Chains and a speed-setting mechanism lie in a machine's sheet-steel column, behind a removable rear cover. This part is the column's fixed rear face, to which the cover is screwed.

Places (x, z) in mm, seen from the front, from the column's outer lower left corner.

- The column has a 2 mm steel skin. Inside, it runs from x 2 to 688 up to z 384; above, a tower reaches x 257 and z 788. The tower's left side leans out at 45° from (2, 441) to (−168, 611).
- Cover: 1.5 mm steel, about 5 kg, lying on the rear face up to 3 mm from the skin's inside. It comes off for service and must be held by screws from behind.
- The mechanism's bridge plate, x 479 to 677 and z 12 to 228, must come out to the rear. It can first be moved 14 mm to the left. In use it is set up to 10 mm further to the right, with its back 6 mm inside the column's rear face.
- Crumbs and dust stay out.
- 300 a year.

The rear has to be open for service, yet the skin's free edges need tying together and the cover needs a seat. A flat ring does both. It is laser cut in one piece from 2 mm DC01, like the skin, then welded in and coated with the column.

Most of the ring is 24 to 31 mm wide, enough for the cover to overlap and for its fixings. Ten M5 screws hold the cover. In 2 mm sheet an M5 thread would have only two and a half turns, so the ring has 6.4 mm holes for press-in nuts. Set to the right, the bridge plate comes behind the lower right screw, 6 mm inside the ring's rear face. Through the 1.5 mm cover an M5 x 8 would reach 6.5 mm in and strike it, so the screws are M5 x 6, which reach 4.5 mm in, stay 1.5 mm clear of the plate and still fill the nuts.

The bridge plate shapes the opening. Moved 14 mm to the left it spans x 465 to 663, and the opening's right edge is at 664. Its lower edge is at z 12, so between x 450 and 664 the opening drops to z 8. A lower strip 24 mm wide all along would trap it. No cover screw is placed on this narrow stretch. The opening's corners are rounded to 8 mm.

The part in CadQuery (millimetres):

```python
"""Column back. z counts from the floor, 660 below the brief's datum; the rear face lies at y = 335."""

import math
import cadquery as cq

BASE_HALF = 335
BASE_TOP = 660
WALL_LEFT, WALL_RIGHT, COLUMN_RIGHT, BOX_BOTTOM, TOP = -170, 257, 690, 1050, 1450
CLINCH = {4: (5.4, 7.9), 5: (6.4, 8.7)}  # self-clinching nuts: shank, body


def grid(us, vs):
    return [(u, v) for u in us for v in vs]


SKIN = 2
GUSSET_Z = 1100
OUTRIGGER_Z = GUSSET_Z - WALL_LEFT
SHELF_UNDER = BOX_BOTTOM - 6
COLUMN_COVER_SCREWS = grid((16, 345, 677), (674,)) + [(677, 1032), (345, 1032), (16, 1090), (238, 1200), (238, 1434), (-154, 1434), (-154, 1278)]


def column_outline(inset, right, shoulder):
    """The column seen from the front, out to x = right below z = shoulder."""
    lean = inset * math.tan(math.pi / 8)
    return [(inset, BASE_TOP), (right, BASE_TOP), (right, shoulder), (WALL_RIGHT, shoulder), (WALL_RIGHT, TOP - inset), (WALL_LEFT + inset, TOP - inset), (WALL_LEFT + inset, OUTRIGGER_Z + lean), (inset, GUSSET_Z + lean)]


rear = cq.Workplane("XZ", origin=(0, BASE_HALF, 0))

# the sheet, rounded at its three upper left corners
back = (
    rear.polyline(column_outline(SKIN, COLUMN_RIGHT - SKIN, SHELF_UNDER))
    .close()
    .extrude(SKIN)
    .edges("|Y")
    .filter(lambda e: e.Center().x < WALL_RIGHT / 2 and e.Center().z > BASE_TOP + 1)
    .fillet(3)
)

# the window; the two arcs of the step in its lower edge meet at x = 450
window = (
    rear.moveTo(28, 684)
    .lineTo(442, 684)
    .tangentArcPoint((450, 676), relative=False)
    .tangentArcPoint((458, 668), relative=False)
    .lineTo(664, 668)
    .lineTo(664, 1020)
    .lineTo(226, 1020)
    .lineTo(226, 1422)
    .lineTo(-142, 1422)
    .lineTo(-142, 1284)
    .lineTo(28, 1114)
    .close()
    .extrude(SKIN)
    .edges("|Y")
    .filter(lambda e: not 440 < e.Center().x < 460)
    .fillet(8)
)

# holes for the press-in nuts; the cover's screws are M5 x 6, since M5 x 8 would strike the bridge plate
screws = rear.pushPoints(COLUMN_COVER_SCREWS).circle(CLINCH[5][0] / 2).extrude(SKIN)

result = back.cut(window).cut(screws)
```
